- Forms the lower end of a lifting arm's forearm, where the swivel for the tool is fixed.
- Datum: the top face of the swivel housing, 140 mm across, with six M8 threads on a 122 mm circle and a 92 mm recess.
- Above: the forearm's vertical steel tube, 70 mm outside and 62 inside.
- Inside: the swivel's lock nut, 52 mm across, and its shaft reach 12 mm above the datum and turn with the tool.
- In the recess, a turning thrust ring 90 mm across has its shoulder 4.5 mm below the datum. If the tool is pushed up, this part must stop the ring after 0.5 mm, to spare a spring.
- Load: 0.9 kN hanging, with 150 N m of bending from any side.
- Yearly need: 50.

One ring can join, centre and limit. A 91.9 mm spigot enters the recess by 4 mm. It centres the swivel, and its end stands 0.5 mm over the thrust ring, which is the stop that the spring needs.

The bore is 60, which leaves 4 mm all round the turning nut and gives the 70 mm tube a full face to be welded on.

With 150 N m on six bolts, the worst one pulls about 1 kN with its share of the weight. It stands 26 mm outside the tube. On a sixth of the tube's circumference, 37 mm, a 10 mm flange sees about 43 MPa. S235 is ample and welds to the tube.

The part is turned from thick tube, so spigot and face are true to each other, and then drilled with six 9 mm holes. The joint faces are masked when the forearm is painted.

The part in CadQuery (millimetres):

```python
"""Drop flange."""

import cadquery as cq

CLEAR = {3: 3.4, 4: 4.5, 5: 5.5, 6: 6.6, 8: 9, 10: 11, 12: 13.5, 16: 17.5}
EDGE = 0.5  # lead-in on turned edges
DROP_FLANGE_T = 10
FRICTION_SEAT = 92
SPOOL_TOP_D = 140
TOOL_CIRCLE = 122

seat = (
    cq.Workplane("XY")
    .circle((FRICTION_SEAT - 0.1) / 2)
    .extrude(-4)
    .faces("<Z")
    .edges()
    .chamfer(EDGE)
)

result = (
    cq.Workplane("XY")
    .circle(SPOOL_TOP_D / 2)
    .extrude(DROP_FLANGE_T)
    .edges("%CIRCLE")
    .chamfer(EDGE)
    .union(seat)
    .faces(">Z")
    .workplane(origin=(0, 0, 0))
    .hole(60)
    .edges(cq.selectors.RadiusNthSelector(0))
    .chamfer(EDGE)
    .faces(">Z")
    .workplane(origin=(0, 0, 0))
    .polarArray(TOOL_CIRCLE / 2, 30, 360, 6)
    .hole(CLEAR[8])
)
```
